A piston pushes minced meat down a polished steel cylinder of 117 mm bore. Your part seals the gap between them.

The piston is 115.4 mm in diameter. It has a groove 8 mm wide with a floor diameter of 107 mm, open to the bore. Meat is below the piston. Pressure is 1.5 bar in normal filling and 4 bar when the nozzle blocks. On the return stroke there is no pressure to hold, only sliding.

The crank is turned by hand, so drag must stay low. The user pulls the seal off after every session, washes it in hot water with detergent and puts it back without tools. It touches food and fat. 3,000 a year, plus spares.

Stretching by hand, hot washing and food contact point to silicone, compression-moulded in one ring.

A plain ring squeezed tightly enough for 4 bar would drag all the time. I use a lip that points down towards the meat: a groove about 3.5 mm deep separates it from the root, so pressure spreads it against the bore and it seals harder only when needed.

The lip is 118 mm across as moulded, 0.5 mm over the bore a side; stretching the ring onto the 107 mm floor moves the lip out by about 0.45 mm more, so once fitted it is about 0.95 mm over a side. Above the lip the outside tapers in to 114 mm, so the upper part stays clear of the bore.

The bore is 106 mm on a 107 mm groove floor. That light stretch holds the ring in place and still lets fingers pull it off. Its height of 7.6 mm leaves 0.4 mm in the groove.

The sealing edge lies 1.2 mm above the end face. The mould parts at the end face, so any flash stays off the edge that seals.

The part in FreeCAD (millimetres):

```python
"""Gasket."""

import FreeCAD as App
import Part
from FreeCAD import Vector

BORE = 117
GROOVE_W = 8
GASKET_BORE = 106
LIP_D = BORE + 1

root, lip, h = GASKET_BORE / 2, LIP_D / 2, GROOVE_W - 0.4


def circles(shape, radius):
    return [
        e for e in shape.Edges
        if isinstance(e.Curve, Part.Circle) and abs(e.Curve.Radius - radius) < 1e-3
    ]


profile = Part.makePolygon([
    Vector(root, 0, 0),
    Vector(root + 2, 0, 0),
    Vector(root + 3, 0, 4.5),
    Vector(lip - 1.4, 0, 0),
    Vector(lip - 0.3, 0, 0),
    Vector(lip, 0, 1.2),
    Vector(root + 4, 0, h),
    Vector(root, 0, h),
    Vector(root, 0, 0),
])

result = Part.Face(profile).revolve(Vector(0, 0, 0), Vector(0, 0, 1), 360)
result = result.makeFillet(0.4, circles(result, root + 3))
result = result.makeFillet(0.5, circles(result, root + 4))

Part.show(result)
```
